This is the right half, looking up along the column, of the head on top of a pool cleaner's caddy; a left half meets it on the middle plane, past which its wells for two screws reach 36 and 27 mm. Together they hold the column, give the user a grip, and carry 16.5 m of 11 mm cable in a coil.

Measure x up along the column from the head's lower end, which is 650 mm above the ground, and z square to it, upward. The column is a 27 mm tube, rises at 41 degrees and ends at x = 142. A cradle for the control box rests on z = 25. Its 14 mm posts come down to the tube at x = 28 and 124, and 8 mm posts of a trim come up below them. The cradle's rails stand 42.5 mm from the middle at x = 0 and flare 6 degrees.

The grip should be 0.9 to 1 m above the ground, for a whole hand. Expect a 100 N push and 110 N when the set is lifted. Outdoors, 40,000 a year.

Head, grip and hook in one hollow moulding per side save joints just where the load passes. Polypropylene is tough and cheap; it must be a UV-stabilised grade, since plain polypropylene turns brittle in the sun. Splitting at the middle plane lets each half draw sideways with a plain core.

The sides follow the cradle's rails and flare 6 degrees. At the grip, 12 mm arms leave 114 mm between them for the hand. The wall is 2.6 mm with 5 mm rounding outside. Ribs close the hollow where head and grip face the opening; the arms are channels, open toward the hand. The fingers lift the 110 N on the lower of the grip's two edges at the opening, and a square one would cut into them, so both have a 3 mm round. The mould's halves slide onto each other there and need 3.2 degrees of draft, which leaves the walls up to 3 mm past the rib. A rib flush with their ends would grow from 2.8 to almost 6 mm at the arms, over twice the wall, and would sink. Instead, four ridges under it reach down to the walls' ends, with gaps of 2 to 4 mm that a finger doesn't sink into. The left half is asked for the same rounds and ridges, so that they run on over the joint.

Four saddle ribs at x = 10, 50, 102 and 138 hold the tube with 0.2 mm of play all round, and spread the push over most of its length. One boss reaches the tube at x = 76 for a screw that passes through it and stops the head turning or pulling off. Two more bosses, 30 mm long, take screws in the grip and behind the tube's end. The hook below is 64 mm wide over both halves, so the coil isn't kinked. Its strength with a wet cable is to be tested.

The model, in FreeCAD:

```python
"""Handle near half: the right one, at y < 0. The far half is the left one."""

import math
import FreeCAD as App
import Part
from FreeCAD import Vector

PILOT, BOSS = 3.2, 8
SEAT_DRAFT = 0.55  # on seats and bores
TUBE_D = 27
TUBE_IN_HEAD = 142
HEAD_LOW, HEAD_HIGH, HEAD_WALL = -20, 25, 2.6
HEAD_Y, HEAD_FLARE, ARM_T = 42, 6, 12  # the sides flare from this half width, and leave 114 for the hand
HEAD_REACH, HEAD_BOSS = 80, 30  # beyond the widest side; the length of the screws' bosses
GRIP_SEAM = ((280, 186), (230, 171))
HEAD_LOOP = [(0, -17, 6), (22, HEAD_LOW, 20), (148, HEAD_LOW, 20), (192, -16, 70), (253, 39, 110), (287, 117, 70), (263, 204, 11), (234, 195, 11), (259, 121, 50), (228, 65, 90), (170, 14, 8), (154, HEAD_HIGH, 8), (19, HEAD_HIGH, 10), (0, 15, 6)]
LOOP_ENDS = [((160, 40), (215, -25)), ((283, 177), (222, 160))]  # where head and grip face the opening
GRIP_EDGES = [((271.34, 173.75), (271.46, 169.14)), ((243.77, 166.07), (246.29, 162.13))]  # at the opening: each edge's x and z at the joint, and where its draft leads at HEAD_REACH
GRIP_ROUND = 3  # on these edges, for the fingers
GRIP_RIDGE = ((257, 171.8), (258.5, 166.4))  # the middle of the ridges under the grip's rib
CABLE_HOOK = [(140, -10), (160, -32, 14), (187, -43, 20), (242, -94, 24), (304, -70, 5), (298, -54, 5), (248, -75, 12), (174, -8)]
HOOK_HALF = 32
HEAD_SCREWS = [(252, 187), (166, -4)]
TUBE_SCREW_X = 76
CRADLE_SCREWS = (28, 124)


def tan(degrees):
    return math.tan(math.radians(degrees))


def outline(corners, height=0.0, inset=0.0):
    """A wire from corners (x, y) or (x, y, radius), with its edges moved inward by inset."""
    if sum(a[0] * b[1] - b[0] * a[1] for a, b in zip(corners, [*corners[1:], corners[0]])) < 0:
        corners = corners[::-1]
    points, runs = [Vector(c[0], c[1], height) for c in corners], []
    for k, corner in enumerate(corners):
        come = (points[k] - points[k - 1]).normalize()
        go = (points[(k + 1) % len(points)] - points[k]).normalize()
        turn = math.atan2(come.cross(go).z, come.dot(go))
        inward = Vector(-come.y - go.y, come.x + go.x, 0).normalize()
        tip = points[k] + inward * (inset / math.cos(turn / 2))
        if len(corner) > 2 and corner[2]:
            radius = max(corner[2] - inset * math.copysign(1, turn), 0.5)
            back, sag = radius * abs(math.tan(turn / 2)), radius * (1 / math.cos(turn / 2) - 1)
            runs.append([tip - come * back, tip + inward * math.copysign(sag, turn), tip + go * back])
        else:
            runs.append([tip])
    edges = []
    for run, after in zip(runs, [*runs[1:], runs[0]]):
        if len(run) > 1:
            edges.append(Part.Arc(*run).toShape())
        edges.append(Part.LineSegment(run[-1], after[0]).toShape())
    return Part.Wire(edges)


def prism(corners, z0, z1, draft=1.0, inset=0.0):
    """The outline at z0, drawn to z1 and narrowing on the way by its draft."""
    long = abs(z1 - z0)
    if not draft:
        return Part.Face(outline(corners, min(z0, z1), inset)).extrude(Vector(0, 0, long))
    return Part.makeLoft([outline(corners, z0, inset), outline(corners, z1, inset + long * tan(draft))], True, True)


def across(corners, y0, y1, draft=0.0, inset=0.0):
    """An outline in x and z, drawn from y0 to y1."""
    return prism(corners, -y0, -y1, draft, inset).rotated(Vector(0, 0, 0), Vector(1, 0, 0), 90)


def post(d, x, z, y0, y1, draft=0.6):
    """A round at x and z, of diameter d at y0, that narrows toward y1 by its draft; a negative draft widens it."""
    long = abs(y1 - y0)
    return Part.makeCone(d / 2, d / 2 - long * tan(draft), long, Vector(x, y0, z), Vector(0, y1 - y0, 0))


def head_y(x):
    return HEAD_Y + x * tan(HEAD_FLARE)


def between_sides(inset):
    return prism([(x, side * (head_y(x) - inset)) for x, side in ((-30, -1), (340, -1), (340, 1), (-30, 1))], -150, 260, 0)


def head_body(inset):
    """One half of the caddy's handle with head and cable hook, in the head's frame; a room is open at the joint."""
    loop = across(HEAD_LOOP, 0, -HEAD_REACH, 0.8, inset).common(between_sides(inset)).Solids[0]
    hook = across(CABLE_HOOK, 0, inset - HOOK_HALF, 0.8, inset).Solids[0]
    parts = []
    for solid, edge in ((loop, 5), (hook, 4.4)):
        outside = min(solid.Faces, key=lambda face: face.CenterOfMass.y)
        parts.append(solid.makeFillet(edge - inset, outside.Edges))
    return parts[0].fuse(parts[1]).removeSplitter()


def grip_rounds():
    """What rounds the grip's edges; it keeps 0.1 off the faces beside them, so that each round draws toward the joint."""
    rounds = []
    for (start, end), top, other in zip(GRIP_EDGES, HEAD_LOOP[6:8], GRIP_EDGES[::-1]):
        corner = Vector(start[0], start[1], 0)
        up = (Vector(top[0], top[1], 0) - corner).normalize()
        along = (Vector(other[0][0], other[0][1], 0) - corner).normalize()
        places = [(corner + along * a + up * b, r) for a, b, r in ((4, -0.1, 0), (-0.1, -0.1, GRIP_ROUND), (-0.1, 4, 0), (-2, 4, 0), (-2, -2, 0), (4, -2, 0))]
        face = Part.Face(outline([(p.x, p.y, r) for p, r in places])).rotated(Vector(0, 0, 0), Vector(1, 0, 0), 90)
        rounds.append(face.extrude(Vector(end[0] - start[0], -HEAD_REACH, end[1] - start[1])))
    return rounds


def loop_window():
    """The opening of the loop, between the head and the grip, with the rounds of the grip's edges."""
    opening = across([*LOOP_ENDS[0], (330, 40), (330, 180), *LOOP_ENDS[1]], 0, -HEAD_REACH, 3.2)
    return opening.fuse(grip_rounds()).removeSplitter().common(between_sides(ARM_T))


def head_notches():
    """Openings at the joint for the tube, and for the posts of cradle and trim."""
    notches = [Part.makeCylinder((TUBE_D + 0.4) / 2, TUBE_IN_HEAD + 6, Vector(-5, 0, 0), Vector(1, 0, 0))]
    for x in CRADLE_SCREWS:
        for d, z in ((14.4, 40), (BOSS + 1, -40)):
            notches.append(Part.makeCylinder(d / 2, abs(z), Vector(x, 0, 0), Vector(0, 0, z)))
    return notches


def head_screws():
    """Each screw's place, and the y at which this half's boss ends."""
    return [*[((x, z), HEAD_BOSS + HEAD_WALL - head_y(x)) for x, z in HEAD_SCREWS], ((TUBE_SCREW_X, 0), -TUBE_D / 2)]


def head_half():
    """The near half has the screws' bosses."""
    half = head_body(0).cut(head_body(HEAD_WALL))
    half = half.cut(across(strip(*GRIP_SEAM, 0, 0.6), -HEAD_REACH, 0).cut(between_sides(0.5)))
    ribs = [head_rib(a, b, 1.2) for a, b in LOOP_ENDS]
    for aside in (-7, -2.3, 2.3, 7):  # ridges under the grip's rib, which the opening cuts flush with the walls' ends
        ribs.append(head_rib(*GRIP_RIDGE, aside))
    for x in (10, 50, 102, 138):  # saddles for the tube
        ribs.append(head_rib((x, -30), (x, 30), 0))
    ribs = ribs[0].multiFuse(ribs[1:]).removeSplitter().common(head_body(HEAD_WALL / 2))
    half = half.fuse(ribs).removeSplitter()
    half = half.cut(loop_window())
    half = half.cut(head_notches())
    for (x, z), end in head_screws():
        half = half.fuse(post(BOSS - 0.4, x, z, end, 1.3 - head_y(x), -0.6))
        half = half.cut(post(PILOT, x, z, end, HEAD_WALL - head_y(x), SEAT_DRAFT))
    return half.removeSplitter()


def strip(a, b, aside, half):
    """The corners of a strip from a to b, moved to the right by aside."""
    along = Vector(b[0] - a[0], b[1] - a[1], 0).normalize()
    right = Vector(along.y, -along.x, 0)
    return [(end[0] + right.x * (aside + off), end[1] + right.y * (aside + off)) for end, off in ((a, -half), (b, -half), (b, half), (a, half))]


def head_rib(a, b, aside):
    return across(strip(a, b, aside, 1.65), -HEAD_REACH, 0, SEAT_DRAFT)


result = head_half()
Part.show(result)
```
